A racing truck's motor drives its spur gear through this pinion. Make it for 25 teeth, module 0.5, 20° pressure angle.

Distances run from the motor's front face along the shaft.
- Shaft: 3.175 mm, sticking out 15 mm, with a flat 1.3 mm from its axis that starts at 1.5 mm.
- Motor's boss: 13 mm across, round the shaft, occupying 0 to 1 mm.
- Spur: acetal, 88 teeth, 4.5 mm wide, occupying 8 to 12.5 mm.
- Motor mount: occupies 0 to 7 mm, and comes within 6.8 mm of the shaft axis on the lower side only.

A slipper clutch keeps the torque at the pinion below 0.1 N m, but grit gets into the mesh. The driver swaps pinions at the track with a small hex key. Volume: 3,000 a year.

Grit wears the teeth more than load does. The tooth force is 0.1 N m / 6.25 mm = 16 N, and the root stress about 16 / (4.5 x 0.5 x 0.34) = 21 MPa. Alloy steel 42CrMo4 is chosen for wear, turned, hobbed and blackened.

The teeth are 5.5 mm wide, so they overlap the 4.5 mm spur by 0.5 mm at each side when the pinion sits 1.5 mm off the motor's face.

A hub 6 mm long carries the fixing, an M3 set screw on the shaft's flat, reached from above. The hub is 10 mm across for two reasons. It passes 1.8 mm above the motor mount, and it is smaller than the 11.25 mm root circle, so the hob runs out over it without cutting it. It still leaves 3.4 mm of wall for the thread.

The model, in FreeCAD:

```python
"""Pinion. z counts from the hub's free end, which sits 1.5 mm off the motor's front face."""

from math import acos, cos, pi, radians, sin, tan
import FreeCAD as App
import Part
from FreeCAD import Vector

SIDES = (-1, 1)  # right, left
M3 = 3
MODULE, BACKLASH = 0.5, 0.08
PINION_N = 25
MOTOR_SHAFT = 3.175
HUB_D, HUB, TOOTHED = 10, 6, 5.5


def gear(teeth, wide, z):
    """Involute teeth of 20 degrees; one points along x."""
    pitch = MODULE * teeth / 2
    base, tip, root = pitch * cos(radians(20)), pitch + MODULE, pitch - 1.25 * MODULE

    def flank(r, side, k):
        roll = acos(min(base / r, 1))
        half = (1.571 * MODULE - BACKLASH) / 2 / pitch + tan(radians(20)) - radians(20) - tan(roll) + roll
        angle = side * half + 2 * pi * k / teeth
        return Vector(r * cos(angle), r * sin(angle), z)

    right, left = SIDES
    profile = []
    for k in range(teeth):
        profile += [
            Part.Arc(flank(root, right, k), flank(pitch, right, k), flank(tip, right, k)).toShape(),
            Part.LineSegment(flank(tip, right, k), flank(tip, left, k)).toShape(),
            Part.Arc(flank(tip, left, k), flank(pitch, left, k), flank(root, left, k)).toShape(),
            Part.LineSegment(flank(root, left, k), flank(root, right, (k + 1) % teeth)).toShape(),
        ]
    return Part.Face(Part.Wire(profile)).extrude(Vector(0, 0, wide))


hub = Part.makeCylinder(HUB_D / 2, HUB)
bore = Part.makeCylinder(MOTOR_SHAFT / 2, HUB + TOOTHED)
screw = Part.makeCylinder(M3 / 2, 6, Vector(0, 0, HUB / 2), Vector(1, 0, 0))

result = hub.fuse(gear(PINION_N, TOOTHED, HUB)).cut(bore).cut(screw)
Part.show(result)
```
